One end of a concrete-finishing robot is closed by a removable panel that keeps slurry off the drives, at 35.5° from level. The opening runs 392 mm down the slope and is 674 mm wide between 30 mm wide frame tubes, whose tops lie in its plane. From the middle of its upper edge, welded tabs with M5 threads sit 18 and 374 mm down, 200 mm to each side. A plumb column, 50 mm square, passes through with its centre 178 mm down and 265 mm to one side; it is in place before the panel is lowered over it. The crank pinned on its top reaches 66 mm from its middle. A filler neck with an M30 thread clamps on the middle line, 58 mm down. The yearly need is 150.

The panel only sheds splashes and must come off easily, so flat 1.5 mm DC01 sheet is enough, laser cut and powder coated. It needs no folds, because the frame tubes and the upper tabs support its edges.

It measures 393 x 684 mm. That laps the side tubes by 5 mm each and the lower edge of the opening by 2 mm. The four screw holes are 6 mm, which gives an M5 screw 0.5 mm all round for the scatter of welded tabs. The filler hole is 30.5 mm.

A plumb 50 mm column cuts the slope in a rectangle about 61 mm long. An oval of 155 x 124 mm lets the panel drop over it, with at least 4 mm at the tightest corner, and leaves 15 mm of sheet to the panel's side edge. The oval reaches further up the slope than the column needs, so that the panel also lifts off over the crank, once that is turned up the slope.

Left open, the oval has a gap of about 84 mm above the column, where splashes fall in and a hand can reach the rotor that turns below. So the panel has two 7 mm holes for M5 rivet nuts, 47 mm down and 225 and 305 mm to the column's side. They hold a 1.5 mm steel cover plate, 200 mm long down the slope and 150 mm wide, centred on the column. A slot in the plate, 56 mm wide, 87 mm long and open at its lower edge, lets it slide round the column and leaves no gap over about 10 mm. The plate is a piece of its own, asked of the column's designer, with two 6 mm screw holes 18 mm below its upper edge. The rotor must not turn without it. The plate comes off before the panel.

CAD program (CadQuery, mm):

```python
"""End panel, drawn flat: x runs down the slope from the middle of the opening's upper edge, and z = 0 is the underside.

BODY_X (that upper edge) and COLUMN_HOLE_X are level distances from the machine's middle.
"""

import math
import cadquery as cq


def cos(angle):
    return math.cos(math.radians(angle))


BODY_X = 575
FALL = 35.5
SLOPE_RAIL_S = 392
TAB_LONG = 18
TAB_SCREW_HOLE = 6  # leaves an M5 screw 0.5 a side for the scatter of a welded tab
PANEL_T = 1.5
SLOPE_HALF, SLOPE_START, SLOPE_END, SLOPE_SCREW_Y = 342, 1, 394, 200
COOLANT_FILLER_S = 58
FILLER_THREAD = 30
COLUMN_HOLE_X, COLUMN_HOLE_A, COLUMN_HOLE_B = 690, 63, 62  # the oval opening, seen from above
COLUMN_Y = 265
COVER_NUTS, COVER_NUT_HOLE = [(47, COLUMN_Y + y) for y in (-40, 40)], 7  # M5 rivet nuts for the plate that covers the oval round the column
SLOPE_SCREWS = [(s, y) for s in (TAB_LONG, SLOPE_RAIL_S - TAB_LONG) for y in (-SLOPE_SCREW_Y, SLOPE_SCREW_Y)]


result = (
    cq.Workplane("XY")
    .moveTo((SLOPE_START + SLOPE_END) / 2, 0)
    .rect(SLOPE_END - SLOPE_START, 2 * SLOPE_HALF)
    .extrude(PANEL_T)
    .edges("|Z")
    .fillet(2)
    .faces(">Z")
    .workplane(origin=(0, 0, 0))
    .pushPoints(SLOPE_SCREWS)
    .hole(TAB_SCREW_HOLE)
    .pushPoints([(COOLANT_FILLER_S, 0)])
    .hole(FILLER_THREAD + 0.5)
    .pushPoints(COVER_NUTS)
    .hole(COVER_NUT_HOLE)
    .pushPoints([((COLUMN_HOLE_X - BODY_X) / cos(FALL), COLUMN_Y)])
    .slot2D(2 * COLUMN_HOLE_A / cos(FALL), 2 * COLUMN_HOLE_B)
    .cutThruAll()
)
```
